We need the pivot pin at the foot of the robot's tilt cylinder, on the third arm.

Datum is the arm's middle plane. The cylinder's bushed eye is 64 mm wide with a 35 mm bore. The arm holds the pin on both sides in 35 H7 holes, from 33 to 53 mm off the plane. Outside the arm, from 54 to 57 mm, come the two ears of a guard, with 42.5 mm holes. They turn with the cylinder and must ride on something other than the thread or the arm.

The pin goes in from one side. A cap with an M10 bolt closes the other and must seat on the arm, whose width scatters by 1.1 mm. A welded stop, its face 21.8 mm from the axis, is there to keep the pin from turning. Grease comes in from outside, through an M8 × 1 nipple that rubble must not shear off.

At relief the cylinder pushes with 62 kN. 150 a year.

Bending sets the material. Half of 62 kN on a 27 mm lever is 840 Nm, which gives about 200 MPa in a 35 mm pin. I turn it from 42CrMo4, then induction-harden and grind the shank to 34.94 mm, since the cylinder's eye works on it.

The head is 50 mm across and 10 mm thick. A flat 21.5 mm from the axis lies beside the stop with 0.3 mm of play. Under the head a 42 mm journal, 5 mm long, carries one ear of the guard, so the ear isn't pinched. The far ear is left to the cap.

The shank ends 2 mm inside the arm's outer face. With 1.1 mm of scatter the cap still seats on the arm and not on the pin. The end has an M10 thread 20 mm deep.

The nipple sits in a recess 7 mm deep in the head and stands out of it by only 3.5 mm. From there a 7 mm hole runs down the middle to a 4 mm outlet, 15 mm past the middle plane and so inside the eye.

CAD program (CadQuery, mm):

```python
"""Crest pin."""

import cadquery as cq

PIN = 35
PLAY = 0.06
LEAD_IN = 1
CAP_D = 50
CAP_T = 10
CAP_RECESS_D = 32
HEAD_RECESS = 7
CAP_SCREW = 10
CAP_ROOM = 2  # a pin ends so far inside its fork, whose plates scatter by 1.1, so the cap always seats on the fork; its bolt is drawn to 10 Nm only, with thread locker
STEP_D, STEP = 42, 5  # journal under the head, for one ear of the barrel's guard; the cap has its own for the other
HEAD_FLAT = 21.5
NIPPLE, FINE_PITCH, GREASE_HOLE, GREASE_DEPTH = 8, 1, 4, 76
PITCH = {3: 0.5, 4: 0.7, 5: 0.8, 6: 1, 8: 1.25, 10: 1.5, 12: 1.75, 16: 2}
NARROW = 53


def rod_at(plane, z, diameter, length):
    """A round tool that starts on the pin's axis at height z."""
    return cq.Workplane(plane, origin=(0, 0, z)).circle(diameter / 2).extrude(length)


def tapped_at(z, thread, depth):
    """A blind thread, drilled three pitches deeper."""
    drilled = rod_at("XY", z, thread - PITCH[thread], -(depth + 3 * PITCH[thread]))
    return rod_at("XY", z, thread, -depth).union(drilled)


span = 2 * NARROW

head, tip, shank = -span / 2 - STEP, span / 2 - CAP_ROOM, PIN - PLAY
floor = head - CAP_T + HEAD_RECESS

# half section, turned about z, with the edges of both end faces chamfered
piece = (
    cq.Workplane("XZ")
    .polyline([
        (0, floor),
        (CAP_RECESS_D / 2, floor),
        (CAP_RECESS_D / 2, head - CAP_T),
        (CAP_D / 2, head - CAP_T),
        (CAP_D / 2, head),
        (STEP_D / 2, head),
        (STEP_D / 2, -span / 2),
        (shank / 2, -span / 2),
        (shank / 2, tip),
        (0, tip),
    ])
    .close()
    .revolve(360, (0, 0, 0), (0, 1, 0))
    .faces("<Z or >Z")
    .edges()
    .chamfer(LEAD_IN)
)

flat = (
    cq.Workplane("XY", origin=(HEAD_FLAT, 0, head - CAP_T))
    .box(CAP_D - HEAD_FLAT, 2 * CAP_D, CAP_T, centered=(False, True, False))
)

result = (
    piece
    .cut(flat)
    .cut(tapped_at(tip, CAP_SCREW, 20))
    .cut(rod_at("XY", floor, NIPPLE, 8))
    .cut(rod_at("XY", floor, NIPPLE - FINE_PITCH, GREASE_DEPTH + GREASE_HOLE))
    .cut(rod_at("YZ", floor + GREASE_DEPTH, GREASE_HOLE, PIN))
)
```
